A ring magnet lies in the underside of a polypropylene pump impeller, and the drink must never reach it. Your piece closes it in for good.

The datum is the impeller's underside. It has a ring-shaped recess, 16.5 mm inside and 47.5 mm outside diameter and 1.2 mm deep, with the magnet at its bottom. The impeller's own walls beside the recess are 1.25 mm thick. The pump's floor is only 1 mm below the datum, so nothing may stand proud. The magnet is driven through this piece from below, and every extra millimetre weakens the drive.

It turns at 1,550 rpm in juice near 5 °C and is washed by hand in warm water every day. Each machine has two, so 6,000 a year.

A lasting seal without glue or a gasket means welding, so the cap is polypropylene like the impeller. It is injection moulded, then welded in by ultrasound.

The cap is a flat ring 1.2 mm thick, which fills the recess flush and adds no more to the magnet's gap than the recess allows.

Drink could enter at the inner or the outer edge, so both are shear joints. The bore is 15.7 mm and the outside 48.3 mm, 0.8 mm of interference on each diameter, which melts as the cap is pressed home. A 0.6 mm chamfer on both upper edges lets the cap enter the recess with 0.2 mm to spare a side, and centres it before the weld starts.

That interference is 0.4 mm a side, as a shear joint on a part this wide wants 0.4 to 0.5 mm. With only 0.1 mm a side, a cap moulded 0.1 mm small in a recess 0.1 mm large would have none left, and drink could reach the magnet. Here the same scatter still leaves 0.3 mm a side. The welding fixture must back both of the impeller's thin walls, and any melt that stands proud must be trimmed flush.

The gate would leave a small stub on the free face, and only 1 mm separates that face from the pump's floor. A dimple 4 mm across and 0.4 mm deep, midway across the ring, keeps the stub below the surface.

The part in OpenSCAD (millimetres):

```openscad
// Impeller cap. Welded in all round at both edges, so that the drink never
// reaches the magnet. Each edge is a shear joint, whose interference melts away.

$fn = 96;

CAP_BORE = 16.5;
CAP_OUTSIDE = 47.5;
CAP_T = 1.2;
DIMPLE_X = 16;
DIMPLE_D = 4;
DIMPLE_DEPTH = 0.4;
WELD_SHEAR = 0.8;  // interference on the diameter; less could vanish in moulding scatter
LEAD_IN = 0.6;  // 0.2 clear of the recess a side
eps = 0.01;

module cap() {
    r_out = (CAP_OUTSIDE + WELD_SHEAR) / 2;
    r_in = (CAP_BORE - WELD_SHEAR) / 2;

    rotate_extrude()
        polygon([
            [r_in, 0],
            [r_out, 0],
            [r_out, CAP_T - LEAD_IN],
            [r_out - LEAD_IN, CAP_T],
            [r_in + LEAD_IN, CAP_T],
            [r_in, CAP_T - LEAD_IN]
        ]);
}

// sinks the gate's vestige, which would narrow the running gap
module dimple() {
    translate([DIMPLE_X, 0, -eps])
        cylinder(
            h = DIMPLE_DEPTH + eps,
            r1 = DIMPLE_D / 2 + eps,
            r2 = DIMPLE_D / 2 - DIMPLE_DEPTH  // 45 degree sides
        );
}

difference() {
    cap();
    dimple();
}
```
